This housing hangs under a pool cleaner's cover, carries the pivot of a swinging arm, and stops its swing. A vane joins the arm to a second one, 177 mm away across the cleaner, in a like housing turned half round. Datum: the pivot axis, at the arm's centreline; X points outboard.
- Arm: 15 mm wide and 10.8 thick at the axis, growing to 16 × 11.8 at 46 mm up. At 40 mm up, a Ø6.4 screw boss on one face and a screw's head on the other stand up to 8.6 mm from the centreline. It must stop at 22° either way.
- Shaft: Ø6 inboard, Ø4 outboard. It must turn under less than 1 mN·m, with sand about.
- At axis height, the shaft's fittings leave room from X = −11.5 to +21.5.
- Cover: a D-shaped pocket, X = −9.5 to +19.5 and 55 mm long, ends 37 mm above the axis. Two ST2.9 screws at X = −2.5, 36 mm either side.
- A filter tray's top face lies 12 mm below the axis and should be held down.
- The arm may pull up with 40 N. 100,000 a year.

Friction and grit decide this part. The inboard hole is 6.3 mm for the 6 mm journal. That gap is 0.3 mm at most: silt and fine sand can pass and coarser grains stay out, but one of about that size can wedge. So the 1 mN·m isn't shown for sandy water, and must be measured there before the mould is cut. The outboard hole is 5 mm for a 4 mm shaft: in normal swing only the inboard journal bears, and a slightly crooked shaft can't bind. Under the 40 N pull, the outer end touches and shares the load.

Inside, the cup is 20 mm wide at its floor and widens to 30 mm at an edge 22 mm above the axis, then flares at 40° to the pocket. The arm meets that edge alone, at 22°, and grit falls past the hub to the floor. The floor is closed, so the grit stays there, and a layer about 4 mm deep would reach the hub: it must be rinsed out through the pocket, with the cover upside down, whenever the tray is emptied.

It is an injection moulding in ABS with 2.5 mm walls. A flange with two ears takes the screws; in a lift it is pushed up against the cover, so the screws carry little. The floor's underside comes exactly 12 mm below the axis, so it clamps the tray.

The part in build123d (millimetres):

```python
"""Pivot cup. The origin is the cleaner's middle, on the pool's floor; the brief's datum lies at X = 88.5, Y = 0, Z = 72."""

from math import cos, radians, tan
from build123d import *

WALL = 3.5
THIN = 2.5  # wall of the inner mouldings
DRAFT = 1
RIB_DRAFT = 0.6  # on ribs, bosses and bores
THIN_COVE = THIN / 2
PLAY = 0.3  # between mouldings that move or slip together
CLEAR_D = 3.3
RIM_R, RIM_Z = 165, 60
POCKET_IN = 79
POCKET_OUT = 108
POCKET_W = 55
POCKET_CORNER = 22
COLLAR_Z = 109  # the foot of a pocket's wall
HOLD_Z = RIM_Z  # the foot of all that bears on the tray and clamps it to its seat
PIVOT_Z = 72
PIVOT_D = 6
PIVOT_END_D = 4
PIVOT_END_PLAY = 1  # the vane swings on its two journals alone, so it can't bind; the outer ends bear only when it is lifted or knocked
SWING = 22  # each way, as it lies back in travel
ARM_T = 11.8
CUFF_Z0 = 118
CUP_FLOOR_Z, CUP_SCREWS = HOLD_Z + THIN, [(86, -36), (86, 36)]
CUP_FLOOR_W, CUP_STOP_Z, CUP_FLARE = 20, 94, 40  # the arm meets one edge only, and grit falls clear of its hub
EAR_D = 9


def lean(height, angle=DRAFT):
    return height * tan(radians(angle))


def turned(*points):
    """A body of revolution about Z through (radius, z)."""
    with BuildPart() as body:
        with BuildSketch(Plane.XZ):
            Polygon(*points, align=None)
        revolve(axis=Axis.Z)
    return body.part


def prism(outline, base, tip, angle=DRAFT):
    """The outline at height base, drawn up or down to tip and narrowing by its draft."""
    way = 1 if tip > base else -1
    with BuildPart() as body:
        extrude(Pos(0, 0, base) * outline, abs(tip - base), dir=(0, 0, way))
        if angle:
            draft([f for f in body.faces() if abs(f.normal_at().Z) < 0.5], Plane((0, 0, base), z_dir=(0, 0, way)), angle)
    return body.part


def post(d, base, tip, angle=RIB_DRAFT):
    """A round boss or cored hole, d across at its base."""
    return turned((0, base), (d / 2, base), (d / 2 - lean(abs(tip - base), angle), tip), (0, tip))


def level(edges, z):
    """The edges that lie flat at that height."""
    return ShapeList(e for e in edges if all(abs((e @ t).Z - z) < 0.01 for t in (0, 0.5, 1)))


def pocket_outline(grow=0):
    """The D-shaped pocket for a leg of the vane, on +X."""
    with BuildSketch() as outline:
        with Locations(((POCKET_IN + POCKET_OUT) / 2, 0)):
            Rectangle(POCKET_OUT - POCKET_IN + 2 * grow, POCKET_W + 2 * grow)
        fillet(outline.vertices().group_by(Axis.X)[-1], POCKET_CORNER + grow)
        fillet(outline.vertices().group_by(Axis.X)[0], WALL + grow)
    return outline.sketch


def arm_half(z):
    """Half the arm's thickness at that height."""
    return ARM_T / 2 - lean(CUFF_Z0 - z, RIB_DRAFT)


def cup_body(grow=0):
    """The room that an arm swings in; the edge where it flares is the vane's stop."""
    rise = CUP_STOP_Z - PIVOT_Z
    stop = lean(rise, SWING) + arm_half(PIVOT_Z + rise / cos(radians(SWING)) + lean(ARM_T / 2, SWING)) / cos(radians(SWING))
    side = [(CUP_FLOOR_W / 2 + grow, CUP_FLOOR_Z - grow), (stop + 0.95 * grow, CUP_STOP_Z - 0.5 * grow), (stop + lean(COLLAR_Z - CUP_STOP_Z, CUP_FLARE) + 1.35 * grow, COLLAR_Z)]
    with BuildPart() as body:
        with BuildSketch(Plane.YZ):
            Polygon(*side, *[(-y, z) for y, z in side[::-1]], align=None)
        extrude(amount=RIM_R)
        add(prism(pocket_outline(grow - PLAY), COLLAR_Z, CUP_FLOOR_Z - grow - 1), mode=Mode.INTERSECT)
        floor = body.edges().group_by(Axis.Z)[0]
        fillet(floor + (body.edges(Select.NEW) - level(body.edges(), COLLAR_Z)), THIN_COVE + grow)
    return body.part


CUP_IN = POCKET_IN + PLAY - THIN + lean(COLLAR_Z - PIVOT_Z)
CUP_OUT = POCKET_IN + POCKET_OUT - CUP_IN

with BuildSketch() as flange:
    add(pocket_outline(THIN))
    with Locations((CUP_SCREWS[0][0], 0)):
        SlotCenterToCenter(2 * CUP_SCREWS[1][1], EAR_D + 1, rotation=90)
with BuildPart() as cup:
    add(prism(flange.sketch, COLLAR_Z, COLLAR_Z - THIN))
    with Locations(*CUP_SCREWS):
        add(post(CLEAR_D, COLLAR_Z, COLLAR_Z - THIN, 0), mode=Mode.SUBTRACT)
    add(cup_body(THIN))
    add(cup_body(), mode=Mode.SUBTRACT)
    for x, d in ((CUP_IN, PIVOT_D + PLAY), (CUP_OUT, PIVOT_END_D + PIVOT_END_PLAY)):
        with Locations((x, 0, PIVOT_Z)):
            Cylinder(d / 2, 4 * THIN, rotation=(0, 90, 0), mode=Mode.SUBTRACT)

result = cup.part
```
